This is the flat carrier under a 200 mm wafer on a vacuum swing arm. Positions are from the wafer's centre; y points ahead along the swing, x toward the swing axis.

- Plastic pads with 3 mm stems press in 102.5 mm out at 73°, 111°, 214° and 316°, and at (0, 18). Edge pads are 8 mm wide.
- It rests on jack screws at (−8, −125), (−8, −143) and (27, −134), and turns about a 10 mm stud at (0, −134).
- A 3 mm dowel at (26, −142) must let the wafer's centre shift 1 mm either way. An M4 screw at (20, −134) then locks it.
- A block of 56 × 33, centred at (3, −131.5), is screwed on top with M3 at (−20, −120.5) and (26, −120.5).
- Pads stand 6.5 mm high; blade and pads pass a 15 mm opening.
- Wafer: 0.53 N. Droop can be levelled out at the jacks.
- Sixty a year.

Droop can be levelled out, so the blade needn't be ceramic. It is milled from stress-relieved 6061 plate, both faces first, so that it stays flat.

At 3.5 mm thick it makes 10 mm with its pads, well inside the opening. The neck in front of the block is 47 mm wide. A strip of that width would sag 0.53 × 134³/(3 × 69,000 × 168) = 0.04 mm under the wafer.

A tongue 70 mm wide runs forward and ends in two prongs for the front pads; two ears reach out to the rear ones. Apart from the root, the outline is cut off at 109 mm radius, 2.5 mm outside the edge pads. There is also a 20 × 18 mm slot at the centre.

Only the 10 mm stud hole locates the blade. The dowel's hole is 3.4 mm: 0.2 mm of play, 27 mm from the stud, becomes 1 mm at the wafer. Pad holes go right through, so that worn pads can be pushed out. Stud, dowel and pad holes are drilled in one set-up.

CAD program (CadQuery, mm):

```python
"""Blade."""

import math
import cadquery as cq

DOWEL_D = 3
CLEAR = {2.5: 2.7, 3: 3.4, 4: 4.5, 5: 5.5, 6: 6.6}
BLADE_T = 3.5
BLADE_RIM_R = 109
TONGUE = 35  # half its width
EAR_Y = -48
FORK_Y = 93
BLADE_PLAN = [(TONGUE, EAR_Y), (TONGUE, 115), (14, 115), (10, FORK_Y), (-31, FORK_Y), (-39, 115), (-55, 115),
              (-TONGUE, 79), (-TONGUE, EAR_Y), (-81, EAR_Y), (-101, -61), (-85, -88), (-63, -68), (-43, -86),
              (-52, -115), (54, -115), (46, -87), (59, -80), (78, -95), (101, -61), (81, EAR_Y)]
SIGHT_HOLE, SIGHT_BEVEL = (20, 18), 1  # length, width
BLADE_BEVEL = 0.4
WAFER_D, WAFER_PLAY = 200, 0.2  # SEMI M1
PEG_D = 4.6
SUPPORT_R = (WAFER_D + PEG_D) / 2 + WAFER_PLAY
SUPPORT_ANGLES = (73, 111, 214, 316)
REST_AT = (0, 18)
STEM_D = 3
ROOT_NECK = (-16, 31)
BLADE_BLENDS = [(TONGUE, EAR_Y, 10), (-TONGUE, EAR_Y, 10), (-TONGUE, 79, 20), (10, FORK_Y, 4), (-31, FORK_Y, 4),
                (-63, -68, 6), (-43, -86, 6), (46, -87, 5), (59, -80, 5), (-16, -107, 3), (-16, -115, 3), (31, -105, 3)]
WRIST_Y = -134
BLOCK_W = 56
BLOCK_L = 33
BLOCK_CORNER = 3
BLOCK_AT = (3, 2.5)
STUD_D = 10
LOCK_AT = (20, 0)
BLADE_SCREWS = [(BLOCK_AT[0] + x, 13.5) for x in (-23, 23)]
WRIST_DOWEL_AT = (26, -8)  # clocks the blade, and its play leaves 1 mm of reach to set either way


def polar(r, angle):
    return r * math.cos(math.radians(angle)), r * math.sin(math.radians(angle))


SUPPORTS = [polar(SUPPORT_R, a) for a in SUPPORT_ANGLES]
BLADE_LOCK_AT = (LOCK_AT[0], WRIST_Y + LOCK_AT[1])
BLADE_THREADS = [(x, WRIST_Y + y) for x, y in BLADE_SCREWS]
BLADE_DOWEL_AT = (WRIST_DOWEL_AT[0], WRIST_Y + WRIST_DOWEL_AT[1])


def blade_blank():
    plan = cq.Workplane("XY").polyline(BLADE_PLAN).close().extrude(BLADE_T)
    # the block's fourth corner runs flush into the neck
    block = (
        cq.Workplane("XY", origin=(BLOCK_AT[0], WRIST_Y + BLOCK_AT[1], 0))
        .box(BLOCK_W, BLOCK_L, BLADE_T, centered=(True, True, False))
        .edges("|Z").edges("<X or <Y").fillet(BLOCK_CORNER)
    )
    neck = (
        cq.Workplane("XY", origin=(ROOT_NECK[0], WRIST_Y, 0))
        .box(ROOT_NECK[1] - ROOT_NECK[0], -WRIST_Y / 2, BLADE_T, centered=False)
    )
    blank = (
        cq.Workplane("XY").circle(BLADE_RIM_R).extrude(BLADE_T)
        .intersect(plan)
        .union(block)
        .union(neck)
    )
    for x, y, r in BLADE_BLENDS:
        corner = cq.selectors.NearestToPointSelector((x, y, BLADE_T / 2))
        blank = blank.edges("|Z").edges(corner).fillet(r)
    return blank


blade = blade_blank().faces(">Z").edges().chamfer(BLADE_BEVEL)
blade = blade.cut(cq.Workplane("XY").slot2D(*SIGHT_HOLE, angle=90).extrude(BLADE_T))
blade = (
    blade.edges(cq.selectors.BoxSelector((-12, -12, BLADE_T - 0.1), (12, 12, BLADE_T + 0.1)))
    .chamfer(SIGHT_BEVEL)
)
blade = (
    blade.faces(">Z").workplane(origin=(0, 0, BLADE_T))
    .pushPoints([*SUPPORTS, REST_AT]).hole(STEM_D)
    .pushPoints([BLADE_DOWEL_AT]).hole(CLEAR[DOWEL_D])
    .pushPoints([(0, WRIST_Y)]).hole(STUD_D)
    .pushPoints([BLADE_LOCK_AT]).hole(CLEAR[4])
    .pushPoints(BLADE_THREADS).hole(3)
)

result = blade
```
